Please design the pressure body of a DN300 gate valve for water, steam up to 425 °C and condenser vacuum. Datum is the middle of the pipe axis: x along the pipe, z up, in mm.

Pipe flanges are EN 1092-1 PN10, faces at x = ±250: 445 across, raised face 370 × 4, 12 holes of 22 on 400, bore 300. Two seat rings, 321.9 outside and 32 long, have faces that cross the axis at x = ±28 and lean 5° outward going up. The wedge between them is 323 in diameter, with ears to y = ±167 and, when shut, z = ±40. It rises 312 and may sink 10 with wear. Slots in its ears, 23 wide with floors at y = ±151.5, need guiding throughout.

The bonnet sits on a 3 mm gasket at z = 309, with 18 mm holes at x ±119, y 0, ±60, ±120, ±180, and at y ±213, x 0, ±60.

Test pressure is 15 bar and stem thrust 56 kN. Stay within y = ±260. We make 300 a year.

The body has to hold 15 bar, guide a wedge and carry two inclined seats. Cast steel stands the steam, and a sand casting forms the hollow chest and both flanges in one piece.

The chest follows the wedge: oblong in plan and round at the bottom, with an inside radius of 175. That leaves 13.5 mm under the wedge for wear. Its flat walls are 15 mm thick. A clamped strip 350 wide would see 408 MPa at test pressure, so a rib 29 mm proud and the 32 mm joint flange stiffen them. The barrel is 336 outside, an 18 mm wall.

Each seat ring enters a 322 bore, 10 mm deep and square to its inclined face, and rests on a shoulder there. Guide ribs 20 wide at y = ±153 leave 1.5 mm of play a side. They run up to z = 303, so the raised ears are still held over 31 mm. Walls have 1.5° of draft from the parting at y = 0, and the joint's rims are chamfered 0.5.

The part in build123d (millimetres):

```python
"""Body."""

from math import cos, radians, sin, tan
from build123d import *

DN, FACE_TO_FACE = 300, 500  # GB/T 12221
FLANGE_D, FLANGE_T, RAISED_D, RAISED_T, FLANGE_NECK = 445, 26, 370, 4, 348  # EN 1092-1 DN300 PN10
FLANGE_CIRCLE, FLANGE_HOLES, FLANGE_HOLE = 400, 12, 22
BARREL_D, SEAT_BOSS_D, DRAFT = 336, 358, 1.5
EDGE_BREAK = 0.5  # round the machined faces of the castings
CHEST_X, CHEST_Y, WALL = 97, 190, 15  # half sizes
JOINT_X, JOINT_Y, JOINT_R, JOINT_T, BODY_TOP = 145, 235, 58, 32, 309
STUD_X, STUD_Y, STUD_PITCH, STUD_HOLE, NUT_LAND = 119, 213, 60, 18, 32
STUDS = [(s * STUD_X, k * STUD_PITCH) for s in (-1, 1) for k in range(-3, 4)] + [(k * STUD_PITCH, s * STUD_Y) for s in (-1, 1) for k in (-1, 0, 1)]
RIB_X, RIB_Z, HUB_T = 126, 226, 9
GUIDE_W = 20
GUIDE_Y = 153
SEAT_D, SEAT_L, POCKET_DEPTH, SEAT_ANGLE = 322, 32, 10, 5  # square rings in inclined pockets
WEDGE_T = 56
DOWN = (Align.CENTER, Align.CENTER, Align.MAX)


def right(x=0, y=0, z=0):
    return Location(Plane((x, y, z), (0, 1, 0), (1, 0, 0)))


def left(x=0, y=0, z=0):
    return Location(Plane((x, y, z), (0, -1, 0), (-1, 0, 0)))


def under(x=0, y=0, z=0):
    return Location((x, y, z), (180, 0, 0))


def turned(outside, inside=None):
    """A solid about z. Both profiles rise, as (diameter, height) or (diameter, height, corner radius)."""
    outline = outside + (inside or [(0, outside[0][1]), (0, outside[-1][1])])[::-1]
    with BuildPart() as solid:
        with BuildSketch(Plane.XZ) as section:
            Polygon(*[(p[0] / 2, p[1]) for p in outline], align=None)
            for d, z, r in (p for p in outline if len(p) == 3):
                fillet(section.vertices().sort_by_distance((d / 2, z))[0], r)
        revolve(axis=Axis.Z)
    return solid.part


def plain(d, start, end):
    return [(d, start), (d, end)]


def eased(d, start, end, edge=0.5):
    """A chamfered length of shaft; with a negative edge, of bore."""
    return [(d - 2 * edge, start), (d, start + abs(edge)), (d, end - abs(edge)), (d - 2 * edge, end)]


def bore(d, depth):
    Cylinder(d / 2, depth, align=DOWN, mode=Mode.SUBTRACT)


def break_rims(piece, *places):
    """Chamfers the open outline of the machined face at each place."""
    for plane in map(Plane, places):
        face = piece.faces().filter_by(plane).filter_by(lambda f: plane.contains(f.center())).sort_by(SortBy.AREA)[-1]
        chamfer([edge for edge in face.outer_wire().edges() if not piece.part.is_inside(edge @ 0.5 + plane.z_dir)], EDGE_BREAK)


def drafted(x, y, r=0, draft=DRAFT):
    """An oblong of half sizes x and y, widest at the parting y = 0, with corners r."""
    with BuildSketch() as plan:
        end = x - y * tan(radians(draft))
        Polygon((x, 0), (end, y), (-end, y), (-x, 0), (-end, -y), (end, -y), align=None)
        if r:
            fillet(plan.vertices().filter_by(lambda v: abs(v.Y) > 1), r)
    return plan.sketch


FLANGE_BACK = FACE_TO_FACE / 2 - RAISED_T - FLANGE_T
FLANGE = [(FLANGE_NECK, FLANGE_BACK), *eased(FLANGE_D, FLANGE_BACK, FLANGE_BACK + FLANGE_T, 2), *plain(RAISED_D, FLANGE_BACK + FLANGE_T, FACE_TO_FACE / 2 - EDGE_BREAK),
          (RAISED_D - 2 * EDGE_BREAK, FACE_TO_FACE / 2)]
WATERWAY = eased(DN, -FACE_TO_FACE / 2, FACE_TO_FACE / 2, -EDGE_BREAK)
JOINT_FACES = [Pos(0, 0, BODY_TOP), under(z=BODY_TOP - JOINT_T)]
SEAT_PLANE = Plane((WEDGE_T / 2, 0, 0), z_dir=(cos(radians(SEAT_ANGLE)), 0, -sin(radians(SEAT_ANGLE))))
SEATS = [Rot(0, 0, a) * SEAT_PLANE.location for a in (0, 180)]


def chest(x, y, r, top):
    """The round-bottomed case that the wedge moves in."""
    with BuildPart() as case:
        with BuildSketch():
            add(drafted(x, y, r))
            split(bisect_by=Plane.XZ)
        revolve(axis=Axis.X, revolution_arc=180)
        extrude(drafted(x, y, r), top)
    return case.part


def body_outside():
    barrel = [(SEAT_BOSS_D + 14, 90), (SEAT_BOSS_D, 100, 10), (SEAT_BOSS_D, 114, 14), (BARREL_D, 130, 30), (BARREL_D, FLANGE_BACK - 30, 30), (FLANGE_NECK, FLANGE_BACK - 8)]
    with BuildPart() as body:
        add(chest(CHEST_X, CHEST_Y, 12, BODY_TOP))
        with Locations(right(), left()):
            add(turned([(SEAT_BOSS_D + 14, 80)] + barrel + FLANGE))
        with BuildSketch(Plane.XY.offset(BODY_TOP)):
            add(drafted(JOINT_X, JOINT_Y, JOINT_R))
        extrude(amount=-JOINT_T)
        with BuildSketch(Plane(right(z=BODY_TOP - JOINT_T))):  # hub between the nuts' lands
            add(drafted(HUB_T, STUD_Y - NUT_LAND / 2), rotation=90)
        extrude(amount=STUD_X - NUT_LAND / 2, both=True)
        fillet(body.edges(Select.NEW).filter_by_position(Axis.Z, 0, BODY_TOP - JOINT_T - 1), 3)
        with BuildPart():  # rib that stiffens the flat walls
            with BuildSketch(Plane(right(z=RIB_Z))):
                add(drafted(9, CHEST_Y), rotation=90)
            extrude(amount=JOINT_X, both=True)
            extrude(drafted(RIB_X, CHEST_Y - 6, 26), BODY_TOP, mode=Mode.INTERSECT)
        fillet(body.edges(Select.NEW).filter_by(lambda e: e.length > 100), 4)
    return body.part


def body_room(top):
    with BuildPart() as room:
        add(chest(CHEST_X - WALL, CHEST_Y - WALL, 8, top))
        with Locations((0, 0, BODY_TOP - 6)), GridLocations(1, 2 * GUIDE_Y + 40, 1, 2):
            Box(GUIDE_W, 40, BODY_TOP + CHEST_Y, align=DOWN, mode=Mode.SUBTRACT)  # guide ribs
        fillet(room.edges(Select.NEW).filter_by(lambda e: e.length > 2 * GUIDE_W), 3)
        add([seat * turned(plain(SEAT_BOSS_D, SEAT_L - POCKET_DEPTH, CHEST_X)) for seat in SEATS], mode=Mode.SUBTRACT)
    return room.part


bolt_hole = turned(eased(FLANGE_HOLE, 0, FLANGE_T, -EDGE_BREAK))
with BuildPart() as body:
    add(body_outside())
    add(body_room(BODY_TOP), mode=Mode.SUBTRACT)
    add([seat * turned(plain(SEAT_D, 0, SEAT_L)) for seat in SEATS], mode=Mode.SUBTRACT)
    add(right() * turned(WATERWAY), mode=Mode.SUBTRACT)
    break_rims(body, *JOINT_FACES)
    with Locations(right(FLANGE_BACK), left(-FLANGE_BACK)):
        with PolarLocations(FLANGE_CIRCLE / 2, FLANGE_HOLES, 180 / FLANGE_HOLES):
            add(bolt_hole, mode=Mode.SUBTRACT)
    with Locations([(x, y, BODY_TOP) for x, y in STUDS]):
        bore(STUD_HOLE, JOINT_T)

result = body.part
```
